Inside an electric cylinder, this part ties the ball nut to the hollow rod and carries the guide ring. Datum: the nut flange's front face.

- Nut: body 28 mm across, reaching 32 mm forward. The flange has six M5 clearance holes on a 38 mm circle, at 0, ±45, 180 and ±135°; screws reach 10 mm past the datum.
- Rod: M32 × 1.5 outside thread, 16 mm long with its relief, then a 35 mm shoulder. The shoulder seats 49.6 mm from the datum, where an elastic stop ring of 43.5 mm outside also bears.
- A guide ring 15 mm long and then a magnet ring 4 mm long sit on a 46 mm seat, starting at the datum.
- Tube bore: 50 mm.
- Drive force 4.07 kN both ways; end stop 12 kN.
- The rod is tightened to 80 N m and must not work loose.
- 360 a year.

Everything is concentric, so the piston is turned from 6061 bar: ring seat and nut bore in one chucking, the rod's thread in the second.

The body is 49 mm across, 0.5 mm clear of the tube all round, so only the guide ring touches. Behind it the 46 mm seat is 19 mm long for the two rings. The bore is 28.03 mm, which centres the nut.

The nut's body leaves about 11 mm of engaged rod thread. Tightening loads it more than the drive does: 80 N m pulls with about 80 / (0.2 × 0.032) = 12,500 N. Even with the end stop's whole 12 kN on top, that is 24,500 / (π × 32 × 11 / 2) = 44 MPa in shear, light enough for aluminium. The six M5 holes are tapped 12 mm deep for screws that reach 10.

Two flats, 41 mm apart and 18 mm long, take a spanner for the 80 N m. They start 21 mm from the flange, beyond the M5 holes. A radial M4 hole takes a set screw that locks the rod's thread.

The part in build123d (millimetres):

```python
"""Piston. One spanner on its flats and one on the fork that screws into the rod's far end draw both of the rod's threads to 80 N m."""

from math import cos, radians, sin
from build123d import *

CLAMP_GAP = 0.4  # under a bearing cap's flange, so that its spigot clamps the rings whatever their width
STROKE, STROKE_OUT = 150, 2  # parked, the rods stand this far off their rear bumpers
BOX_Z = 33
BOX_H = 43
LID_Z, LID_T = BOX_Z + BOX_H, 9
BLOCK_Z, BLOCK_H = LID_Z + LID_T, 24
BLOCK_SPIGOT_H = 3
TUBE_Z = BLOCK_Z + BLOCK_H
TUBE_L = 240
CAP_Z = TUBE_Z + TUBE_L
CAP_SPIGOT_H = 3
FRONT_BUMPER_T = 10
REAR_BUMPER_T = 8
ROD_THREAD = 32
ROD_THREAD_L = 16
RETAINER_Z = TUBE_Z + BLOCK_SPIGOT_H + CLAMP_GAP
RETAINER_T = 6
NUT_D = 28
NUT_FLANGE_T = 10
NUT_CIRCLE = 38
NUT_ANGLES = (-45, 0, 45, 135, 180, 225)
NUT_SCREWS = [(NUT_CIRCLE / 2 * cos(radians(a)), NUT_CIRCLE / 2 * sin(radians(a))) for a in NUT_ANGLES]
NUT_Z = RETAINER_Z + RETAINER_T + REAR_BUMPER_T + STROKE_OUT
PISTON_Z, PISTON_D, RING_SEAT_D, RING_L, MAGNET_L = NUT_Z + NUT_FLANGE_T, 49, 46, 15, 4
PISTON_L = CAP_Z - CAP_SPIGOT_H - FRONT_BUMPER_T - (STROKE - STROKE_OUT) - PISTON_Z
PISTON_LOCK = PISTON_L - 8
PISTON_FLATS, PISTON_FLATS_Z, PISTON_FLATS_L = 41, 21, 18  # for a spanner
METRIC = {4: (0.7, 4.5, 7.5, 7, 3), 5: (0.8, 5.5, 9.5, 8.5, 4), 6: (1, 6.6, 10.5, 10, 5), 8: (1.25, 9, 15, 13, 5)}
LEAD_IN = 0.5
DOWN = (Align.CENTER, Align.CENTER, Align.MAX)


def chamfered(corners):
    """Corners (diameter, z) or (diameter, z, chamfer) of a turned outline, as plain (diameter, z) points."""
    points = []
    for before, here, after in zip(corners[-1:] + corners, corners, corners[1:] + corners[:1]):
        if len(here) == 2:
            points.append(here)
            continue
        for other in (before, after):
            step = Vector((other[0] - here[0]) / 2, other[1] - here[1]).normalized() * here[2]
            points.append((here[0] + 2 * step.X, here[1] + step.Y))
    return points


def half_section(corners):
    """The face that is revolved about z."""
    return Face(Wire.make_polygon([(d / 2, 0, z) for d, z in chamfered(list(corners))]))


def sink(d, depth, lead_in=0):
    """A flat-bottomed hole into -z at the current locations."""
    Cylinder(d / 2, depth, align=DOWN, mode=Mode.SUBTRACT)
    if lead_in:
        Cone(d / 2, d / 2 + lead_in, lead_in, align=DOWN, mode=Mode.SUBTRACT)


def tapped(size, depth):
    """A blind tapped hole, drilled three pitches deeper than its thread."""
    pitch = METRIC[size][0]
    sink(size, depth)
    sink(size - pitch, depth + 3 * pitch)


def spanner_flats(d, across, z, length):
    """Two flats, square to x, from z upward."""
    with BuildSketch(Plane.XY.offset(z), mode=Mode.PRIVATE) as flats:
        with GridLocations(across + d, 0, 2, 1):
            Rectangle(d, d)
    extrude(flats.sketch, length, mode=Mode.SUBTRACT)


def beneath(z, points=((0, 0),)):
    return [Pos(x, y, z) * Rot(180, 0, 0) for x, y in points]


THREAD_RELIEF = 3.15
PISTON_RELIEF = PISTON_L - ROD_THREAD_L - 1.5
PISTON_OUTSIDE = [(RING_SEAT_D, 0, 0.3), (RING_SEAT_D, RING_L + MAGNET_L), (PISTON_D, RING_L + MAGNET_L), (PISTON_D, PISTON_L, LEAD_IN)]
PISTON_INSIDE = [(ROD_THREAD, PISTON_L, 0.3), (ROD_THREAD, PISTON_RELIEF + THREAD_RELIEF), (ROD_THREAD + 0.4, PISTON_RELIEF + THREAD_RELIEF), (ROD_THREAD + 0.4, PISTON_RELIEF),
                 (NUT_D + 0.03, PISTON_RELIEF), (NUT_D + 0.03, 0, LEAD_IN)]

with BuildPart() as piston:
    revolve(half_section(PISTON_OUTSIDE + PISTON_INSIDE), Axis.Z)
    spanner_flats(PISTON_D, PISTON_FLATS, PISTON_FLATS_Z, PISTON_FLATS_L)
    with Locations(*beneath(0, NUT_SCREWS)):
        tapped(5, 12)
    with Locations(Pos(0, PISTON_D / 2, PISTON_LOCK) * Rot(-90, 0, 0)):
        sink(4, PISTON_D / 2)

result = piston.part
```
